We need the fixed stub between a robot's shoulder mount and its first arm joint. z = 0 is the seam with the joint; the mount's face is at z = −78.

Mount: a 40 mm bore, six M8 threads on a 72 mm circle from 0°, and a 6 mm dowel standing 8 mm proud at 90° on that circle.

Joint: a spigot 98 mm across and 12 mm long enters the stub. It has eight radial M4 threads at z = −5.5, every 45° from 22.5°, and holes for 4 mm spring pins at z = −6, at 10, 80, 125, 190, 260 and 325°. An elastic band, 11 mm wide, covers them on a 112 mm seat and ends flush with the joint's 116 mm outside. A collar with a 116.8 mm hole surrounds the stub.

Cables and their plugs need a 25 mm way through. Torque peaks at 150 Nm and bending at 180 Nm. Yearly need: 300.

All the main surfaces are round and share one axis, so it's a turned cup in 6061-T6, drilled and anodised. Turning keeps socket and pilot in line.

The socket is bored 98 mm right down to a 12 mm floor. That leaves room inside for the M8 heads and a straight way for the key. The floor has six 9 mm holes and a reamed 6 mm hole for the dowel. A 4 mm long pilot enters the mount, and a 28 mm bore passes the plugs.

Outside it is 116 mm, stepped down to 112 mm for the band. The wall is 9 mm, and 7 mm under the band, which takes the countersunk M4 heads. Six pins share the torque, 150 / 0.049 / 6 = 510 N each. Bending adds up to 2 × 180 / (6 × 0.049) = 1,220 N at right angles, so the worst pin presses with 1.3 kN on 4 × 5.5 mm, or 60 MPa, as it sits 1.5 mm deep. Even in the thinner wall under the band, bending makes only 180,000 / 57,100 mm³ = 3 MPa before the holes, so the fastenings set its thickness, not strength.

CAD program (CadQuery, mm):

```python
"""Arm base."""

import cadquery as cq

CLEARANCE = {4: 4.5, 8: 9}
COUNTERSINK, SINK_RUN_OUT = {4: 9.4}, 1
LEAD_IN = 0.5
SLIP = 0.02
SEAM_PIN_EDGE = 1.5
SEAM_PIN_HOLE = 0.05

r, band_w, band_t = 58, 11, 2
spigot_r, seam_screw, screws, seam_pin, pin_angles = 49, 4, 8, 4, (10, 80, 125, 190, 260, 325)  # seam
band_r = r - band_t
pin_z = -SEAM_PIN_EDGE * seam_pin
BASE_L, BASE_FLOOR, BASE_PILOT, BASE_BORE, BASE_BOLT_R, BASE_DOWEL = 78, 12, (40, 4), 28, 36, 6


def around(count, start=0):
    return [start + k * 360 / count for k in range(count)]


floor, end = BASE_FLOOR - BASE_L, -BASE_L - BASE_PILOT[1]
pilot = BASE_PILOT[0] / 2 - SLIP
bore = BASE_BORE / 2
points = [
    (bore, end + LEAD_IN), (bore + LEAD_IN, end),
    (pilot - LEAD_IN, end), (pilot, end + LEAD_IN),
    (pilot, -BASE_L),
    (r - LEAD_IN, -BASE_L), (r, -BASE_L + LEAD_IN),
    (r, -band_w), (band_r, -band_w), (band_r, 0),
    (spigot_r + LEAD_IN, 0), (spigot_r, -LEAD_IN),
    (spigot_r, floor),
    (bore + 1, floor), (bore, floor - 1),
]
part = cq.Workplane("XZ").polyline(points).close().revolve(360, (0, 0), (0, 1))

# bolts and dowel through the floor
base = cq.Workplane("XY", origin=(0, 0, -BASE_L))
bolts = base.polarArray(BASE_BOLT_R, 0, 360, 6).circle(CLEARANCE[8] / 2).extrude(BASE_FLOOR + 0.5)
dowel = base.center(0, BASE_BOLT_R).circle(BASE_DOWEL / 2).extrude(BASE_FLOOR + 0.5)
part = part.cut(bolts).cut(dowel)

# countersunk seam screws, pointing inward from the band
depth = band_r - spigot_r + 0.5
screw_r, sink_r = CLEARANCE[seam_screw] / 2, COUNTERSINK[seam_screw] / 2
screw = (
    cq.Workplane("XZ", origin=(band_r, 0, -band_w / 2))
    .polyline([
        (SINK_RUN_OUT, 0), (SINK_RUN_OUT, sink_r + SINK_RUN_OUT),
        (screw_r - sink_r, screw_r), (-depth, screw_r), (-depth, 0),
    ])
    .close()
    .revolve(360, (0, 0), (1, 0))
)
for angle in around(screws, 180 / screws):
    part = part.cut(screw.rotate((0, 0, 0), (0, 0, 1), angle))

# Drilled through, in each piece alone: a coiled pin springs into holes that are 0.1 out of line.
# The pins stand unevenly, so that a seam goes together one way only.
pin = (
    cq.Workplane("YZ", origin=(band_r - depth, 0, pin_z))
    .circle((seam_pin + SEAM_PIN_HOLE) / 2)
    .extrude(depth + 1)
)
for angle in pin_angles:
    part = part.cut(pin.rotate((0, 0, 0), (0, 0, 1), angle))

result = part
```
